Two of these, one above and one below, close the magnetic circuit of a disk drive's actuator. Datum: the actuator's pivot axis, with x along the middle of the swing; sizes in mm.

- Each carries a glued neodymium magnet (1.35 T remanence), 1.5 thick, between radii 13.5 and 24.5 and over ±53°. It has two poles that meet on the x axis. A lobe reaches radius 31.0 at 16.8°.
- The magnets face each other across 4.0.
- Spigots, 3.92 across and 1.2 high, locate it at radius 24, ±68.2°. They enter the lower yoke from both faces.
- An M2 stud passes through at radius 29.8 on the x axis.
- Thickness up to 3.5; outer radius up to 33.5, but flat walls of the base stand 31.4 from the pivot axis toward −37° and 31.9 toward 53°; the moving hub inside needs radius 9.
- Heads fly nearby, so it must not rust or shed.
- 400,000 a year, two to a drive.

The flux sets the thickness. Two 1.5 mm magnets across 4 mm give about 1.35 × 3/7 = 0.58 T. Each pole covers 193 mm², and the lobe adds 36 mm² to one of them. Both must pass the same flux, as two poles of 2 × 193 × 229 / 422 = 209 mm² would, so 121 µWb crosses the middle of the plate. There the section is 18.9 mm wide beside the stud hole. At 3.4 mm thick it carries 1.9 T, which mild steel can still take, as it saturates near 2.1 T; at 2.5 mm it would be 2.6 T.

DC01 steel is magnetic and blanks well. The plate is blanked, then drilled and reamed in a jig. As little as 1.8 mm of metal is left beside a hole, too narrow to pierce cleanly in 3.4 mm plate. Tumbling and nickel plating follow.

The outline is a bent band that backs the whole magnet and its lobe. It is the same on both sides of the x axis, so it fits either way up and serves both places.

The 4 mm holes give the spigots 0.08 mm of play. Two spigots of 1.2 mm meet in each hole of the lower yoke without touching.

The model, in CadQuery:

```python
"""Yoke."""

from math import asin, cos, degrees, radians, sin
import cadquery as cq

CLEAR_D = 2.2
SWING = 34.5
COIL_ANGLE = 32
PRONG_W = 4
YOKE_T = 3.4
POST_R = 24
STOP_D = 7.6
YOKE_HOLE = 4
STANDOFF_R = 29.8
POST_ANGLE = SWING / 2 + COIL_ANGLE + degrees(asin((PRONG_W + STOP_D / 2) / POST_R))


def polar(r, angle):
    return r * cos(radians(angle)), r * sin(radians(angle))


def plate(corners, thickness):
    """A plate from corners (x, y, radius)."""
    piece = cq.Workplane("XY").polyline([c[:2] for c in corners]).close().extrude(thickness)
    for x, y, r in corners:
        if r:
            piece = piece.edges(cq.selectors.NearestToPointSelector((x, y, thickness / 2))).fillet(r)
    return piece


YOKE_HALF = [(31.8, 24, 20), (31.3, 52, 20), (29.5, 79, 4), (12, 79, 2), (12.9, 26, 10)]  # radius, angle, corner radius
YOKE = [(*polar(r, a), c) for r, a, c in [(r, -a, c) for r, a, c in YOKE_HALF[::-1]] + [(33.2, 0, 10)] + YOKE_HALF]
YOKE_HOLES = [polar(POST_R, s * POST_ANGLE) for s in (-1, 1)]

yoke = (
    plate(YOKE, YOKE_T)
    .faces(">Z")
    .workplane(origin=(0, 0, 0))
    .pushPoints(YOKE_HOLES)
    .hole(YOKE_HOLE)
    .pushPoints([(STANDOFF_R, 0)])
    .hole(CLEAR_D)
)

result = yoke
```
